On the operator's console of a palletizing cell, a plain surface is wanted for the product's name, readable by someone standing in front. It shares two M6 screws, 180 mm apart, with the button bar's flat foot that it lies on; from the line through these screws the button bar begins to slope down 89 mm in front, and a touch screen's lower edge is 20 mm behind and 45 mm up. Hands may lean on it with 100 N, it is wiped damp, and 100 are made a year.

A standing reader looks down, so the face leans back 18° from upright. It rises between buttons and screen from a line 58 mm in front of the screws, clear of both. One bend joins it to a flat foot 73 mm deep, which goes under the two screws through 6.6 mm holes. No extra fixings are needed in the deck.

The face is 244 mm wide, so the 180 mm screw pitch fits with metal to spare, and 84 mm high. In 3 mm sheet, a 100 N hand on the upper edge bends the face by 100 × 84³ / (3 × 193,000 × 549) = 0.2 mm, and the foot in front of the screws gives about 0.4 mm more, so it feels firm.

I laser-cut and bend it from stainless 304, which stands wiping without paint. The two upper corners are rounded to 8 mm, because hands pass them on the way to the screen. The laser leaves every edge square and sharp, and the upper one would cut hands that lean on it with 100 N, so all edges are broken to a 0.5 mm round before the sheet is bent.

The model, in CadQuery:

```python
"""Name plate, where it stands in the cell: x runs from midway between the two screws, y to the rear (the screws are at y = -630), and z up from the floor (the foot's underside is at z = 773)."""

import math
import cadquery as cq

CLEAR = {2: 2.4, 2.5: 2.9, 3: 3.4, 4: 4.5, 5: 5.5, 6: 6.6, 8: 9, 10: 11}

DECK_Z = 750
DECK_THICK = 20
DECK_TOP = DECK_Z + DECK_THICK
BRACKET_THICK = 3
NAME_PLATE, NAME_Y, NAME_LEAN, CONSOLE_Y, CONSOLE_SCREWS = (244, 84), -688, 18, -615, [(x, -630) for x in (-90, 90)]


def sloped(start, length, angle):
    return start[0] + length * math.cos(math.radians(angle)), start[1] + length * math.sin(math.radians(angle))


NAME_Z = DECK_TOP + BRACKET_THICK

knee = (NAME_Y, NAME_Z)
top = sloped(knee, NAME_PLATE[1], 90 - NAME_LEAN)
top_back = sloped(top, BRACKET_THICK, -NAME_LEAN)
inner_knee = (NAME_Y + BRACKET_THICK * math.tan(math.radians(45 + NAME_LEAN / 2)), NAME_Z + BRACKET_THICK)

# The bent sheet, with its inside radius at the bend
plate = (
    cq.Workplane("YZ", origin=(-NAME_PLATE[0] / 2, 0, 0))
    .polyline([top, knee, (CONSOLE_Y, NAME_Z), (CONSOLE_Y, NAME_Z + BRACKET_THICK), inner_knee, top_back])
    .close()
    .extrude(NAME_PLATE[0])
)
plate = plate.edges(cq.selectors.NearestToPointSelector((0, *inner_knee))).fillet(BRACKET_THICK)
plate = plate.edges(cq.selectors.NearestToPointSelector((0, *knee))).fillet(2 * BRACKET_THICK)

# Screw holes in the foot
plate = (
    plate.copyWorkplane(cq.Workplane("XY", origin=(0, 0, NAME_Z + BRACKET_THICK)))
    .pushPoints(CONSOLE_SCREWS)
    .hole(CLEAR[6])
)

plate = plate.faces(">Z").edges("not |X").fillet(8)
plate = plate.faces(">Z").edges("|X").fillet(0.5)  # the upper edge, where hands lean; the round runs on down both sides. The foot's end and the holes are broken alike, but drawn plain

result = plate
```
